A surveying instrument lifts off its levelling base, and this plate locks it there when a finger swings it through 18°. Seen from above and centred on the base's axis, it turns on a 32 mm boss inside an 84 mm hollow, between a ceiling and a 39 mm cover that lies 2.05 mm lower. Three studs hang into it at 30 mm radius, at −90°, 30° and 150°, each with a 6 mm neck over a 10 mm head whose shallow cone starts 1.8 mm under the ceiling; a wave spring, 32 to 38 mm across, presses down from above with 300 N when locked, and the plate must pass that to the heads, while the finger reaches it through a window in the 50 mm radius wall whose sides lie 4 mm outside the lines at 192° (locked) and 210° (open). 1,500 a year, in rain and dust.

The plate must let three 10 mm heads through in one position and trap them 18° further on, so it has three keyholes: 10.8 mm holes that run into arc slots 6.3 mm wide. As it turns shut, the slots' edges climb the cones and lift the plate about 0.25 mm off its cover. From then on the spring's 300 N hangs on the studs, 100 N each.

Everything is flat, so it is laser-cut from 1.5 mm sheet, and tumbled so that the edges slide on the cones. That thickness leaves about half a millimetre of height to move in. The spring presses 12.5 mm inside the studs; taken over a strip 20 mm wide, 100 N bends it with 1,250/7.5 = 167 MPa, which spring-hard stainless 301 stands.

An 81 mm disc clears the hollow by 1.5 mm all round. The arm is 8 mm wide, so the window's sides are its stops, and it reaches 14 mm outside the wall.

CAD program (CadQuery, mm):

```python
"""Lock plate."""

import math
import cadquery as cq

LEVEL_ANGLES = (-90, 30, 150)
STUD_R = 30
STUD_D = 10
STUD_NECK = 6
STUD_ANGLES = LEVEL_ANGLES
LOCK_ANGLE = 192
LOCK_SWING = 18
LOCK_T = 1.5
LOCK_HALF = 4
LOCK_HUB = 32


def polar(r, angle):
    return (r * math.cos(math.radians(angle)), r * math.sin(math.radians(angle)))


handle = (
    cq.Workplane("XY")
    .box(64 - 30, 2 * LOCK_HALF, LOCK_T, centered=(False, True, False))
    .translate((30, 0, 0))
    .edges("|Z and >X")
    .fillet(1)
    .rotate((0, 0, 0), (0, 0, 1), LOCK_ANGLE)
)

plate = (
    cq.Workplane("XY")
    .circle(40.5)
    .circle(LOCK_HUB / 2 + 0.1)
    .extrude(LOCK_T)
    .union(handle)
)

# keyholes for the studs
neck = (STUD_NECK + 0.3) / 2
keyhole = (
    cq.Workplane("XY")
    .moveTo(*polar(STUD_R + neck, -LOCK_SWING))
    .threePointArc(polar(STUD_R + neck, -LOCK_SWING / 2), (STUD_R + neck, 0))
    .threePointArc((STUD_R, neck), (STUD_R - neck, 0))
    .threePointArc(polar(STUD_R - neck, -LOCK_SWING / 2), polar(STUD_R - neck, -LOCK_SWING))
    .close()
    .extrude(LOCK_T)
    .union(
        cq.Workplane("XY")
        .center(*polar(STUD_R, -LOCK_SWING))
        .circle(STUD_D / 2 + 0.4)
        .extrude(LOCK_T)
    )
)
for a in STUD_ANGLES:
    plate = plate.cut(keyhole.rotate((0, 0, 0), (0, 0, 1), a))

result = plate
```
